- Raises a toy car's nose: it swings up 88° about a fixed pin, driven by a spring, and its stop ends the travel.
- Datum: x rearward, z from the floor, y from the middle; car shut.
- Fixed pin: 2.5 mm, x 71.5, z 44.5, in a slot y ±8.25 that ends at x 82.6. In the slot a step with its top at z 42 starts at x 79.8; the stop must land there.
- Nose pin: 2 mm, x 36, z 27.5, between arms at y ±8.3.
- Between the pins, keep to z 22.5 to 30.5 as far back as x 44.
- Spring: coil 4.9 mm across and 9.4 mm long round the fixed pin; one 12 mm leg lifts the link from below with 31 N mm.
- Latched, the link is in tension. The car must then look shut in spite of 0.15 mm of play at each pin.
- Worst load on the stop: 7 N m.
- 300,000 a year.

The link must straddle the spring's coil, so it is a channel: two cheeks with a web on top, under which the spring's leg pushes. It is moulded in PA66 with 50% glass, and greased at both steel pins.

It is 16 mm wide, at least 0.25 mm clear on each side. The eyes are 5.6 mm across at the nose and 8.8 mm at the fixed pin. The back runs level at z 30.3, then climbs at 50° into the slot. Tension takes up the play in one direction, so I set the holes 39.2 mm apart for pins 39.35 mm apart, and the car sits shut.

A heel behind the fixed pin lands on the step, 8.3 to 10.3 mm from the pin. The slot allows little more. At 7 N m that means 7,000 / 9.3 = 750 N. I thicken the cheeks from 1.1 mm at the nose to 3 mm there. Acetal, which runs dry, would still fall short: the cheeks' section at the fixed pin, 75 mm³, sees 7,000 / 75 = 93 MPa, and acetal yields at about 65 MPa, so its heel would hold only about two thirds of the load. Its arm would be weaker still. The load comes in at the nose pin as 7,000 / 39.35 = 178 N, and puts about 120 MPa on the cheeks' lower edges near x 54, so an acetal arm would hold little more than half.

Coil and slot leave no room for thicker cheeks at the heel. So I chose PA66 with 50% glass, which bears about 160 MPa even when moist, a third more than the arm needs. The tool is cut for its smaller shrinkage, and both pins get a dab of grease, as it runs less well dry.

The model, in FreeCAD:

```python
"""Lift link, in PA66 with 50% glass. A channel with an eye at each end; its heel meets the step in the slot when the car is open."""

import math
import FreeCAD as App
import Part
from FreeCAD import Vector

LEAD_IN = 0.3  # chamfer of the pin holes
CAB_PIVOT, CAB_SWING = (91.6, 67), 92
WAIST_PIVOT = (58, 52)
LIFT_PIVOT = (71.5, 44.5)
NOSE_PIVOT = (36, 27.5)
PIN_D = 2
LIFT_PIN_D = 2.5
PIN_PLAY = 0.15
LINK_Y, LINK_EYE, LINK_BACK, LINK_TOP, LINK_SLOPE = 8, 4.4, 3.75, 30.3, 50
HEEL_L = 10.3
WIRE_D = 0.65
COIL_R = 2.1
STOP_Z = 42
Y = Vector(0, 1, 0)


def polar(centre, radius, angle):
    return centre[0] + radius * math.cos(math.radians(angle)), centre[1] + radius * math.sin(math.radians(angle))


def outline(corners, level):
    """Lines and arcs through corners (x, z) or (x, z, radius), at y = level."""
    points = [Vector(c[0], level, c[1]) for c in corners]
    ends = []
    for k, p in enumerate(points):
        radius = corners[k][2] if len(corners[k]) > 2 else 0
        if radius:
            come = (p - points[k - 1]).normalize()
            go = (points[(k + 1) % len(points)] - p).normalize()
            turn = come.getAngle(go)
            run = radius * math.tan(turn / 2)
            crown = p + (go - come).normalize() * (radius / math.cos(turn / 2) - radius)
            ends.append([p - come * run, crown, p + go * run])
        else:
            ends.append([p])
    edges = []
    for k, group in enumerate(ends):
        if len(group) == 3:
            edges.append(Part.Arc(*group).toShape())
        edges.append(Part.LineSegment(group[-1], ends[(k + 1) % len(ends)][0]).toShape())
    return Part.Wire(edges)


def prism(corners, half):
    """The outline run from y = -half to half."""
    return Part.Face(outline(corners, -half)).extrude(Y * (2 * half))


def peg(at, diameter, half):
    """A round boss or hole from y = -half to half."""
    return Part.makeCylinder(diameter / 2, 2 * half, Vector(at[0], -half, at[1]), Y)


def swung(point, centre, angle):
    """A point (x, z) turned about a centre, the way that raises the nose."""
    x, z, a = point[0] - centre[0], point[1] - centre[1], math.radians(angle)
    return centre[0] + x * math.cos(a) + z * math.sin(a), centre[1] - x * math.sin(a) + z * math.cos(a)


def way(start, end):
    return math.degrees(math.atan2(end[1] - start[1], end[0] - start[0]))


def four_bar(swing):
    """How far the link has turned on the body when the cab has swung so far."""
    waist = swung(WAIST_PIVOT, CAB_PIVOT, swing)
    link, arm, span = math.dist(LIFT_PIVOT, NOSE_PIVOT), math.dist(WAIST_PIVOT, NOSE_PIVOT), math.dist(LIFT_PIVOT, waist)
    knee = polar(LIFT_PIVOT, link, way(LIFT_PIVOT, waist) + math.degrees(math.acos((link**2 + span**2 - arm**2) / (2 * link * span))))
    return math.remainder(way(LIFT_PIVOT, NOSE_PIVOT) - way(LIFT_PIVOT, knee), 360)


def taken_up(pivot, hand=1):
    """The middle of a pivot's hole. The latched linkage pulls on the link; the holes lie so that the cab is shut with their play taken up."""
    return polar(pivot, hand * PIN_PLAY / 2, way(LIFT_PIVOT, NOSE_PIVOT))


LIFT_SWING = four_bar(CAB_SWING)


def pin_hole(at, diameter, half):
    """A hole across the car, with a lead-in where it leaves the faces at y = -half and half."""
    cones = []
    for side in (-1, 1):
        start = Vector(at[0], side * (half + LEAD_IN), at[1])
        cones.append(Part.makeCone(diameter / 2 + 2 * LEAD_IN, diameter / 2 - 0.1, 2 * LEAD_IN + 0.1, start, Y * -side))
    return peg(at, diameter, half).multiFuse(cones)


def link_back(depth=0.0):
    """The line of the link's back, from its knee to the fixed pin, or one that lies depth under it."""
    end = polar(LIFT_PIVOT, LINK_BACK - depth, 90 + LINK_SLOPE)
    level = LINK_TOP - depth
    return (end[0] - (end[1] - level) / math.tan(math.radians(LINK_SLOPE)), level, 4 + depth), end


def link_gap():
    """The room between the cheeks; they thicken toward the lift pin, where the stop bends them most."""
    wires = []
    for level in (60, 15):
        grow = (60 - level) * math.tan(math.radians(0.6))  # draft
        shift = grow * math.tan(math.atan2(6.55 - 4.9, 66 - 48) / 2)
        half = [(20 - grow, 6.55 + grow), (48 + shift, 6.55 + grow), (66 + shift, 4.9 + grow), (90 + grow, 4.9 + grow)]
        points = [Vector(x, y, level) for x, y in half] + [Vector(x, -y, level) for x, y in reversed(half)]
        wires.append(Part.makePolygon(points + points[:1]))
    return Part.makeLoft(wires, True, True)


def link_channel():
    """What is cut away between the cheeks: all but the web."""
    knee, end = link_back(LINK_BACK - COIL_R - WIRE_D / 2)
    x, notch = NOSE_PIVOT[0] + 2, polar(end, 4.5, 180 + LINK_SLOPE)
    return [(25, 18), (25, 40), (x, 40), (x, knee[1]), knee, notch, (notch[0], 59), (85, 59), (85, 18)]


x, z = LIFT_PIVOT
eye = LINK_TOP - NOSE_PIVOT[1]
knee, end = link_back()
heel = [(x + 1, z - 4.2), (x + 7, STOP_Z), (x + HEEL_L, STOP_Z), (x + HEEL_L, z + 2), (x + 1, z + 4.2)]
heel = [swung(corner, LIFT_PIVOT, -LIFT_SWING) for corner in heel]
side = [(NOSE_PIVOT[0], LINK_TOP), knee, end, polar(LIFT_PIVOT, LINK_EYE, -45), (56.5, LINK_TOP - 2 * eye, 6),
        (NOSE_PIVOT[0], LINK_TOP - 2 * eye)]

link = prism(side, LINK_Y)
link = link.multiFuse([peg(NOSE_PIVOT, 2 * eye, LINK_Y), peg(LIFT_PIVOT, 2 * LINK_EYE, LINK_Y), prism(heel, LINK_Y)]).removeSplitter()
link = link.cut(prism(link_channel(), 9).common(link_gap()))
link = link.cut(pin_hole(taken_up(NOSE_PIVOT, -1), PIN_D + PIN_PLAY, LINK_Y))
link = link.cut(pin_hole(taken_up(LIFT_PIVOT), LIFT_PIN_D + PIN_PLAY, LINK_Y))

result = link
Part.show(result)
```
